This is the vacuum barrel and foreline arm of a small oil diffusion pump, 1,000 a year; silicone vapour at up to 240 C condenses on its upper wall, which a side fan cools. Measured down from the inlet seal face, it enters the inlet flange's 55.1 mm socket (12 to 9 mm), takes a 52 x 3 mm boiler floor with its top at 158, surrounds a 49.2 mm jet whose side nozzle faces the foreline at 102.5, and ends in an upward KF16 flange at 54, 62 mm off axis, which may be pulled sideways with 200 N. A 16 x 1 mm circlip, 6.5 mm below the KF16 face, keeps a baffle in the arm. Outside it carries a fan strap resting at 37 that must not turn, a 76 mm heat shield starting at 122, two switches opposite the foreline at 103.5 (M3 screws, 16.4 x 24 mm), and on the fan's side at 131 a sight glass, 27 x 3 mm, under a 0.5 mm gasket, with a 2 mm O-ring and M3 screws on a 25 mm square.

Fins, bent arm, pads and barrel in one vacuum-tight piece call for an investment casting in stainless 304, machined only where something seals, fits or is screwed on.

- **Barrel:** the 50 mm bore clears the jet by 0.4 mm a side, and the wall is 2.5 mm.
- **Cooling:** five fins, 3 mm thick at a 16 mm pitch, reach 88 mm across, the top one 81. The fin level with the KF flange is cut straight 28 mm from the axis, to make room for the clamp, and so is the lowest, just above the arm.
- **Arm:** 23 mm outside and 17 inside. The 200 N pull gives about 13 MPa at its root.
- **Glass seat:** the O-ring's groove is 5 mm deep. Glass and gasket take 3.5, so the 2 mm cord is squeezed to 1.5, or 25%.
- **Outside:** a collar closes the shield's top. A 3 mm peg enters the fan strap and stops it turning. A 23 mm boss opposite the glass takes the casting gate.

All screw holes are blind, so none opens a leak.

CAD program (build123d, mm):

```python
"""Body. Z runs up from 176 mm below the inlet seal face, so a depth in the brief is 176 - Z. Foreline at -Y, fan at -X."""

from math import hypot, radians, tan
from build123d import *

HEIGHT, BARREL_R, BORE_R, BLEND = 176, 27.5, 25, 1.5
BODY_FOOT, FLOOR_Z, FLOOR_R, BODY_TOP, SPIGOT_R = 15, 18, 26, 167, BARREL_R
NECK_R, FIN_R, TOP_FIN_R, FIN_T, FIN_PITCH, FIN_FLAT = 29, 44, 40.5, 3, 16, 28
FIN_Z = [88 + FIN_PITCH * i for i in range(5)]
COLLAR_R, COLLAR_Z, SMALL_BLEND = 38, 54, 0.6
ELBOW_R, ELBOW_BORE_R, ELBOW_Y, ELBOW_Z, ELBOW_TOP, HEEL_R = 11.5, 8.5, -62, 73.5, 115, 8
GATE_R, GATE_X = 11.5, 38
PEG_D, PEG_H = 3, 2  # enters the fan strap, and keeps the fan square to the foreline
PAD_W, PAD_Y, SWITCH_X, SWITCH_Z, SWITCH_HOLES = 33, 34, 8.2, 72.5, 24
TAP_DEPTH, DRILL_DEPTH = 5.5, 6.5  # blind M3
TAP_DRILL = {3: 2.5, 4: 3.3}
ISO_T = 12
RELIEF_R, RELIEF_H = 25.8, 2  # sinks the inlet's weld under the bore
KF_R, KF_RIM, KF_RECESS_R, KF_RECESS, KF_NECK_R, KF_BORE_R, KF_Z, KF_BORE = 15, 3, 8.6, 2.5, 9.9, 8, 122, 9.5
CIRCLIP_R = 8.4
CIRCLIP_DEPTH = 6.5
CIRCLIP_GROOVE = 1.1
SLIP = 0.05
WINDOW_X = -35
WINDOW_Z = 45
WINDOW_W = 32.6
PORT_R = 10
POCKET_R = 14
WINDOW_HOLES = 25
ORING_R = 11
LEDGE_DEPTH = 3.8
GLAND_DEPTH = 5
TAB_Z = (-6, 11)
STRAP_Z = FIN_Z[3] + FIN_T - TAB_Z[0]
KF_TAPER = KF_RIM + (KF_R - KF_NECK_R) * tan(radians(15))


def radial(angle, r, z):
    """The plane that faces outward at radius r, height z."""
    out = Vector(1, 0, 0).rotate(Axis.Z, angle)
    return Plane(out * r + Vector(0, 0, z), (0, 0, 1), out)


UP = (Align.CENTER, Align.CENTER, Align.MIN)
DOWN = (Align.CENTER, Align.CENTER, Align.MAX)
WINDOW = Plane((WINDOW_X, 0, WINDOW_Z), (0, -1, 0), (-1, 0, 0))
PAD = Plane((0, PAD_Y, SWITCH_Z), (-1, 0, 0), (0, 1, 0))


def turned(outline):
    with BuildPart() as part:
        with BuildSketch(Plane.XZ):
            Polygon(*outline, align=None)
        revolve(axis=Axis.Z)
    return part.part


def ring(inner, outer, height):
    return turned([(inner, 0), (outer, 0), (outer, height), (inner, height)])


def tapped(thread=TAP_DEPTH, depth=DRILL_DEPTH):
    """The room of a blind M3 hole, downward from z = 0."""
    core = TAP_DRILL[3] / 2
    return turned([(0, 0), (1.5, 0), (1.5, -thread), (core, -thread), (core, -depth), (0, -depth - core * tan(radians(20)))])


def elbow(top, radius=ELBOW_R):
    """The mitred side arm or its bore; their heels are rounded about one centre."""
    with BuildPart() as part:
        with Locations((0, ELBOW_Y, ELBOW_Z - radius - 0.1)):
            Cylinder(radius + 0.1, top, align=UP)
        fillet(part.edges().sort_by(Axis.Z)[0], HEEL_R - ELBOW_R + radius)
        Box(4 * radius, -2 * ELBOW_Y, top, align=UP)
        with BuildLine(Plane.YZ):
            Polyline((0, ELBOW_Z), (ELBOW_Y, ELBOW_Z), (ELBOW_Y, top))
        with BuildSketch(radial(-90, 0, ELBOW_Z)):
            Circle(radius)
        sweep(transition=Transition.RIGHT, mode=Mode.INTERSECT)
    return part.part


def body_casting(stock=0):
    """The body with stock on the faces that are machined."""
    foot, top = BODY_FOOT - stock, BODY_TOP + stock
    with BuildPart() as part:
        with BuildSketch(Plane.YZ) as section:
            Polygon((0, foot), (BARREL_R, foot), (BARREL_R, FIN_Z[4]), (NECK_R, FIN_Z[4]), (NECK_R, top), (0, top), align=None)
            for z, r in zip(FIN_Z, [FIN_R] * 4 + [TOP_FIN_R]):
                with Locations((0, z)):
                    Rectangle(r, FIN_T, align=Align.MIN)
            seat = FIN_Z[3] + FIN_T  # of the fan strap
            fillet([v for v in section.vertices() if 0 < v.X < NECK_R + 1 and foot + 1 < v.Y < top - 1 and abs(v.Y - seat) > 0.1], BLEND)
            fillet([v for v in section.vertices() if 0 < v.X < NECK_R and abs(v.Y - seat) < 0.1], SMALL_BLEND)
            fillet([v for v in section.vertices() if v.X > COLLAR_R], 0.4)
        revolve(axis=Axis.Z)
        with Locations(*[(0, -FIN_FLAT - FIN_R / 2, FIN_Z[i] + FIN_T / 2) for i in (0, 2)]):
            Box(2 * FIN_R, FIN_R, 3 * FIN_T, mode=Mode.SUBTRACT)
        add(elbow(ELBOW_TOP))
        with Locations(radial(0, 0, ELBOW_Z)):
            Cylinder(GATE_R, GATE_X + stock, align=UP)
        fillet([e for e in part.edges().filter_by(GeomType.BSPLINE)
                if abs(hypot(e.center().X, e.center().Y) - BARREL_R) < 0.01 and e.center().Z < FIN_Z[0] - BLEND], 1)
        with BuildSketch(Plane.XY.offset(COLLAR_Z)):
            Circle(COLLAR_R)
            split(bisect_by=Plane.YZ.offset(WINDOW_X - stock))
        extrude(amount=FIN_T)
        fillet([e for e in part.edges(Select.LAST).filter_by(GeomType.CIRCLE) if e.radius < NECK_R and abs(e.center().Z - COLLAR_Z) <= FIN_T], SMALL_BLEND)
        with Locations((0, ELBOW_Y, KF_Z)):
            add(turned([(0, -KF_BORE), (KF_NECK_R, -KF_BORE), (KF_NECK_R, -KF_TAPER), (KF_R, -KF_RIM), (KF_R, stock), (0, stock)]))
        fillet([e for e in part.edges(Select.LAST).filter_by(GeomType.CIRCLE) if abs(e.radius - KF_NECK_R) < 0.01], SMALL_BLEND)
        with Locations(radial(0, 0, STRAP_Z)):
            Cylinder(PEG_D / 2, BARREL_R + PEG_H, align=UP)
        with BuildSketch(PAD.offset(stock)):
            Rectangle(PAD_W, FIN_Z[0] - COLLAR_Z - FIN_T)
        extrude(amount=-PAD_Y)
        with BuildSketch(WINDOW.offset(stock)):
            RectangleRounded(WINDOW_W, WINDOW_W, 3)
        extrude(amount=WINDOW_X)
        Cylinder(BORE_R - stock, HEIGHT, align=UP, mode=Mode.SUBTRACT)
        with Locations(WINDOW.offset(stock)):
            CounterBoreHole(PORT_R - stock, POCKET_R - stock, LEDGE_DEPTH, BORE_R)
        add(foreline_core(stock), mode=Mode.SUBTRACT)
    return part.part


def foreline_core(stock):
    with BuildPart() as part:
        add(elbow(KF_Z - KF_BORE, ELBOW_BORE_R))
        with Locations((0, ELBOW_Y, KF_Z)):
            Cylinder(KF_BORE_R - stock, 2 * KF_BORE)
    return part.part


with BuildPart() as part:
    add(body_casting())
    Cylinder(FLOOR_R + SLIP, FLOOR_Z, align=UP, mode=Mode.SUBTRACT)
    with Locations((0, 0, HEIGHT - ISO_T)):
        add(ring(SPIGOT_R, FIN_R, ISO_T), mode=Mode.SUBTRACT)
    with Locations((0, 0, BODY_TOP)):
        Hole(RELIEF_R, RELIEF_H)
    with Locations((0, ELBOW_Y, KF_Z)):
        Hole(KF_RECESS_R, KF_RECESS)
        with Locations((0, 0, -CIRCLIP_DEPTH)):
            Cylinder(CIRCLIP_R, CIRCLIP_GROOVE, align=DOWN, mode=Mode.SUBTRACT)
    with Locations(WINDOW.offset(-GLAND_DEPTH)):
        add(ring(ORING_R, POCKET_R, GLAND_DEPTH), mode=Mode.SUBTRACT)
    with Locations(WINDOW), GridLocations(WINDOW_HOLES, WINDOW_HOLES, 2, 2):
        add(tapped(), mode=Mode.SUBTRACT)
    with Locations(PAD), GridLocations(2 * SWITCH_X, SWITCH_HOLES, 2, 2):
        add(tapped(), mode=Mode.SUBTRACT)

result = part.part
```
